The robot's mowing deck hangs on two arms and a top link that keeps it level. A pair of these lugs, 28 mm apart, holds the link's front end under the floor.

Datum: the link's 16 mm pin; aft and up positive, in mm. Between two cross tubes the floor's underside runs from (−107, 79) to (113, 65). The tubes' facing sides drop 40 mm from there, square to the floor, with 5 mm corner radii.

A 40 mm square torsion tube passes ahead of the pin. As the deck goes down, its centre moves from (−91, −7) to (−64, −6) and it turns from 8 to 23 degrees, aft side down. It must not touch.

Worst load: the whole deck on its front wheel pulls the link aft with 4.2 kN, so 2.1 kN a lug. Outdoors, 120 a year.

The load lies in the lug's own plane, so a flat 6 mm plate in S235 is enough, laser cut and welded to the floor and both tubes. Bearing at the pin is 2,100 / (16 × 6) = 22 MPa.

The pull is aft, so the rear edge slopes straight from the pin's boss up to the rear tube and the plate braces against it. The front edge can't mirror that, because the torsion tube swings there. It rises steeply, 22 to 24 mm ahead of the pin, to 34 mm above it, and only then runs forward to the front tube. With the deck down, about 16 mm remains between tube and lug.

The upper part fills the gap between the tubes. Its welds stop 5 mm above the tubes' undersides, where their corners begin to round. The hole is 16.2, a running fit for the pin, with 14 mm of steel below it.

CAD program (FreeCAD, mm):

```python
"""Top link lug, in the robot's side view: x runs aft and y up from the ground under the drive axle, so the pin is at (503, 407)."""

import FreeCAD as App
import Part
from FreeCAD import Vector
from math import cos, radians, sin

WHEEL_R = 230
RAKE = 3.5  # the body stands nose-up about the drive axle
LUG_T = 6
FLOOR_Z = 510
TUBE = 40
TUBE_R = 5
CROSS_Y = (360, 620)
LINK = 420
DROOP = 8
LINK_PIN = (844, 239)
TOP_OFFSET = (75, 110)
BODY = App.Placement(Vector(0, 0, 0), App.Rotation(Vector(1, 0, 0), -RAKE), Vector(0, 0, WHEEL_R))


def polar(r, angle, about=(0, 0)):
    return about[0] + r * cos(radians(angle)), about[1] + r * sin(radians(angle))


def level(y, z):
    """Where a point of the body's own side view lies once the body is raked, measured from the ground under the drive axle."""
    p = BODY.multVec(Vector(0, y, z))
    return p.y, p.z


LIFT_PIVOT = polar(LINK, 180 - DROOP, LINK_PIN)
TOP_PIVOT = (LIFT_PIVOT[0] + TOP_OFFSET[0], LIFT_PIVOT[1] + TOP_OFFSET[1])


def plate(points, t):
    """A flat plate; a point's third number rounds that corner."""
    corners = [Vector(p[0], p[1], 0) for p in points]
    solid = Part.Face(Part.makePolygon(corners + corners[:1])).extrude(Vector(0, 0, t))
    for p in points:
        if len(p) > 2:
            middle = Vector(p[0], p[1], t / 2)
            edge = min(solid.Edges, key=lambda e: e.CenterOfMass.distanceToPoint(middle))
            solid = solid.makeFillet(p[2], [edge])
    return solid


def hanger(tubes, pin, bore, foot):
    """A plate that spans two cross tubes under the floor; its foot's corners are measured from its pin."""
    front, rear, low = tubes[0] + TUBE / 2, tubes[1] - TUBE / 2, FLOOR_Z - TUBE + TUBE_R
    part = plate([level(front, low), level(front, FLOOR_Z), level(rear, FLOOR_Z), level(rear, low), *((pin[0] + y, pin[1] + z, r) for y, z, r in foot)], LUG_T)
    return part.cut(Part.makeCylinder(bore / 2, LUG_T + 2, Vector(pin[0], pin[1], -1)))


result = hanger(CROSS_Y, TOP_PIVOT, 16.2, [(22, -22, 16), (-22, -22, 16), (-24, 34, 12)])
Part.show(result)
```
